A 0.4 kg ionizer bar hangs on a machine frame by its ends and is tilted to aim it, at least 40° each way. Design the bracket. Each bar is supplied with one, so 10,000 a year, but the same piece must also fit the other end as a second.

Measure from the tilt axis on the bar's end face. Two M3 threads sit 5.8 mm either side of the axis; the clamp screws, with washers and disc springs, press 105 N each. One end has a 4 mm pin on the axis, 3 mm long. The other has no pin, but a steel plate and screw head 3.3 mm high that start 9 mm in front of the axis.

Further forward, plug and air fitting begin 22.8 mm from the axis. Behind it, the bar's back sweeps a 15 mm radius at a cable eye, which stands at least 40 mm in from either end, but only 12.5 mm at the ends themselves. The frame takes two M4 screws with 9 mm washers, 17 mm apart. Rooms are at 0 to 40 °C.

The clamp presses all the time, so the plastic must creep little. PBT-GF30 does that, and one moulding replaces a bent plate with spacers.

A round pad, 4 mm high and 8.7 mm in radius, meets the bar's end. It lifts the arm over the 3.3 mm obstacle and stops 0.3 mm short of it, so the piece fits both ends. The arm is 3.5 mm thick, thinned to 2 mm in a recess next to the foot, and its front corners are cut off so that it stays within 20.4 mm of the axis, clear of plug and fitting at any tilt.

Two arc slots, 3.3 mm wide, let the screws travel 45° each way, and their ends are the stops. A 4.1 mm hole turns on the pin; at the other end the arcs alone guide it.

The foot's face lies 21.5 mm behind the axis, past the 15 mm sweep. It is 4 mm thick, 2 mm along a channel in its middle, with two 7 x 4.5 mm slots 17 mm apart that forgive drilling errors along the bar.

The model, in build123d:

```python
"""Bracket. Built with the arm's inner face at x = 0; the tilt axis runs along x at y = 38, z = 0, the bar's end face is at x = 4, and y points to the back.
It fits either end of the bar with the same screws: its pad lifts the arm over the steel plate and screw head."""

from build123d import *

DRAFT = 1
MOUNT_Y = 38
MOUNT_Z = 5.8
ARM_T, ARM_FRONT, ARM_HALF, ARM_CHAMFER = 3.5, 20, 14.5, 5
LIP_Y, LIP_OUT, LIP_IN, FOOT_HALF, FOOT_Y, FOOT_BACK, FOOT_L, FOOT_T = 42, 4.5, 13, 15, 53.5, 59.5, 20, 4
DISC_R, DISC_STEP, CHANNEL, SIGHT = 15.5, 1.5, (3.5, 2), (38.5, 12)
PAD_R, PAD_H = 8.7, 4
FOOT_SLOT_X, FOOT_SLOT_Z, FOOT_SLOT = -12, 8.5, (7, 4.5)  # for M4 screws on ISO 7089 washers
PIVOT_D = 4
AIM = 45


def mirrored(half):
    """A whole outline from its upper half."""
    return half + [(u, -v) for u, v in reversed(half) if v]


def across(x, way=1):
    """The plane across the bar at x, with y as its first axis, facing along way."""
    return Plane((x, 0, 0), x_dir=(0, 1, 0), z_dir=(way, 0, 0))


def facing(y, way=1):
    """The plane along the bar at y, with x as its first axis, facing along way."""
    return Plane((0, y, 0), x_dir=(1, 0, 0), z_dir=(0, way, 0))


def row(places, v=0):
    return Locations(*[(u, v) for u in places])


def span(u0, u1, v0, v1, mode=Mode.ADD):
    """A rectangle between two pairs of limits."""
    with Locations(((u0 + u1) / 2, (v0 + v1) / 2)):
        Rectangle(abs(u1 - u0), abs(v1 - v0), mode=mode)


seat = FOOT_BACK - FOOT_T
with BuildPart() as bracket:
    with BuildSketch(across(0, -1)):
        Polygon(*mirrored([(ARM_FRONT, ARM_HALF - ARM_CHAMFER), (ARM_FRONT + ARM_CHAMFER, ARM_HALF), (LIP_Y + 2, ARM_HALF), (LIP_Y + 2, FOOT_HALF),
                           (FOOT_BACK + 0.5, FOOT_HALF)]), align=None)
    extrude(amount=ARM_T, taper=DRAFT)
    # Foot with two flanges, and the frame that reaches toward the bar
    with BuildSketch(across(0, -1)):
        Polygon(*mirrored([(seat, LIP_IN), (FOOT_Y, LIP_IN), (FOOT_Y, FOOT_HALF), (FOOT_BACK + 0.5, FOOT_HALF)]), align=None)
    extrude(amount=FOOT_L, taper=0.6)
    with BuildSketch(across(0)):
        span(LIP_Y, FOOT_BACK + 0.5, -FOOT_HALF, FOOT_HALF)
        span(LIP_Y, seat, -LIP_IN, LIP_IN, Mode.SUBTRACT)
    extrude(amount=LIP_OUT, taper=DRAFT)
    with BuildSketch(across(0, -1)):
        span(LIP_Y, seat, -LIP_IN, LIP_IN)
        with row([MOUNT_Y]):
            Circle(DISC_R, mode=Mode.SUBTRACT)
    extrude(amount=DISC_STEP, mode=Mode.SUBTRACT)
    with BuildSketch(across(0)):
        with row([MOUNT_Y]):
            Circle(PAD_R)
    extrude(amount=PAD_H, taper=DRAFT)
    with BuildSketch(across(-FOOT_L)):
        Polygon(*mirrored([(FOOT_BACK - CHANNEL[1], CHANNEL[0]), (FOOT_BACK, CHANNEL[0] + 1.5), (FOOT_BACK, FOOT_HALF), (FOOT_BACK + 1, FOOT_HALF)]), align=None)
    extrude(amount=FOOT_L + LIP_OUT, mode=Mode.SUBTRACT)
    with BuildSketch(facing(FOOT_BACK, -1)):
        with Locations((FOOT_SLOT_X, FOOT_SLOT_Z), (FOOT_SLOT_X, -FOOT_SLOT_Z)):
            SlotOverall(*FOOT_SLOT)
    extrude(amount=FOOT_T, mode=Mode.SUBTRACT)
    # A sight hole at each side of the arm; pivot hole and two arcs for the clamp screws, which alone guide it at the end without a pin
    for way in (1, -1):
        with BuildSketch(across(0, way)):
            with row([MOUNT_Y]):
                Circle(PIVOT_D / 2 + 0.05)
            for middle in (90, 270):
                SlotArc(Edge.make_circle(MOUNT_Z, Plane((MOUNT_Y, 0)), middle - AIM + 1.5, middle + AIM - 1.5), 3.3)
            with Locations(*mirrored([SIGHT])):
                Circle(0.9)
        extrude(amount=PAD_H, taper=-0.55, mode=Mode.SUBTRACT)

result = bracket.part
```
